This nut draws together a small metal-gasket joint in a high-purity gas line.

Datum is the sealing tip of the gland that the nut pulls; forward is toward the gasket. The gland has a 12.65 mm collar, whose rear face is 4.8 mm back, and an 8.9 mm neck behind it. The gasket is 11.9 mm across and lies just ahead of the datum. The other half has a 9/16-18 male thread from 5.4 to 13.9 mm forward, behind a 12.2 mm nose, and a body that begins at 16.3 mm.

The nut is put on over the gland's tube before welding. When the joint is opened it must slide back clear of the sealing tip; the nearest obstacle is 25 mm behind the datum.

After tightening, each joint is checked with helium, so the tester needs a path to the gasket's rim. Proof pressure is 15 bar. We use 420 a year.

At 15 bar the gas pushes the halves apart with only 1.5 × π × 3.925² = 73 N, taken on a 7.85 mm sealing circle; squeezing the gasket loads the nut far more. Stainless 316 hexagon bar, 19.05 mm across flats, leaves 2.4 mm of wall over the thread and fits a 3/4 inch spanner. But the other half's thread is stainless too, and under the load that squeezes the gasket the two, if bare, can gall and seize. So the nut's thread is silver-plated, about 0.005 mm thick, after tapping. On the thread's 60 degree flanks this takes 4 × 0.005 = 0.02 mm off the pitch diameter, so the nut is tapped that much larger, and gauged after plating.

The nut is turned and tapped from the front. A 12.9 mm bore clears the collar and ends in a shoulder 4.8 mm behind the datum, which pulls on it. The 9.1 mm hole behind lets the neck through.

Its thread runs from 3.3 to 12.7 mm forward. That engages 7.3 mm of the male thread, about five turns, and stops 3.6 mm short of the other body. At 20.6 mm overall, the nut can retreat behind the sealing tip within the 25 mm available.

A 1.6 mm hole, drilled through two opposite flats at the datum, opens into the unthreaded part beside the gasket.

The model, in OpenSCAD:

```openscad
// Small female nut.

$fn = 96;

GLAND_HEAD = 3.3;
GLAND_COLLAR = 4.8;
LEAK_HOLE = 1.6;

// face seal 1/4
thread_d = 14.29;  // silver-plated after tapping, against galling
core = 12.9;
female = 12.7;
af = 19.05;
nut = 20.6;
back_bore = 9.1;

back = female - nut;
eps = 0.01;

module barrel(d, z0, z1) {
    translate([0, 0, z0])
        cylinder(d = d, h = z1 - z0);
}

// A hexagon with its corners turned off at 30 degrees.
module hexagon(af, z0, z1) {
    over = 1.2 * af;
    lead = (over - af) / 2 * tan(30);
    intersection() {
        translate([0, 0, z0 - eps])
            linear_extrude(z1 - z0 + 2 * eps)
                circle(r = af / 2 / cos(30), $fn = 6);
        rotate_extrude()
            polygon([
                [0, z0],
                [(af - 0.1) / 2, z0],
                [over / 2, z0 + lead],
                [over / 2, z1 - lead],
                [(af - 0.1) / 2, z1],
                [0, z1]
            ]);
    }
}

difference() {
    hexagon(af, back, female);
    barrel(back_bore, back - eps, female + eps);
    barrel(core, -GLAND_COLLAR, female + eps);
    barrel(thread_d, GLAND_HEAD, female + eps);
    rotate([0, 0, 60])
        rotate([-90, 0, 0])
            barrel(LEAK_HOLE, -af, af);
}
```
